A 66 kg battery, 540 × 164 × 385 mm, slides lengthwise onto a sheet-steel tray in a warehouse robot; one of these parts stands along each long edge of the tray, to stiffen it and guide the battery. The tray is 540 mm long, 168 wide and 5 thick, and is held only at its ends. From the middle of the tray's length and its top face, the part has to take an M10 × 1 index plunger 245 mm along and 20 up, an M5 cable clip 149 along and 40 up, and an 8 mm square hold-down rail, 440 long, whose top is 55 up. The plunger is used on one edge and the clip on the other. Each rib carries a rail on its inner face, which runs in a groove 8 mm deep along the battery's side, so that the battery can't tip. Build 180 a year, for a cold, damp bay.

On its own the 5 mm tray would sag: 647 N spread over 540 mm, on a second moment of 1,750 mm⁴, gives about 3.6 mm. A plate on edge removes that at little weight, so each rib is a flat 5 mm piece of S235, 540 × 120 mm, welded to the tray's edge.

Half of its height stands below the tray's top face and half above. The upper half is the battery's guide. The two ribs face each other 168 mm apart, which leaves the battery 2 mm of play a side. It also ends 5 mm above the hold-down rail, which gives a ledge for the rail's weld.

Both threaded holes are in every rib, so one part serves both edges. The upper corners are cut off at 45° over 50 mm. The outline is laser-cut, then the holes are drilled and tapped. Bare S235 would rust in the damp bay, so the rib is painted together with the tray after welding, with both threads plugged.

CAD program (CadQuery, mm):

```python
"""Tray rib, in side view: x runs from the middle of the tray's length, and y up from the floor under the robot, so the tray's top face is at y = 385 (TRAY_Z)."""

import cadquery as cq

TRAY_X = 270
TRAY_Z = 385
TRAY_T = 5
TRAY_RIB = 60
PLUNGER_AT = (245, 405)
RIB_CLIP = (137, 425)
CLIP = (3.5, 12, 1)


def both(half):
    """An outline that is symmetric about x = 0, from its right half."""
    return [*half, *[(-x, y) for x, y in reversed(half)]]


result = (
    cq.Workplane("XY")
    .polyline(both([(TRAY_X, TRAY_Z - TRAY_RIB), (TRAY_X, TRAY_Z + 10), (TRAY_X - 50, TRAY_Z + TRAY_RIB)]))
    .close()
    .pushPoints([(RIB_CLIP[0] + CLIP[1], RIB_CLIP[1])])
    .circle(5 / 2)
    .pushPoints([PLUNGER_AT])
    .circle(10 / 2)
    .extrude(TRAY_T)
)
```
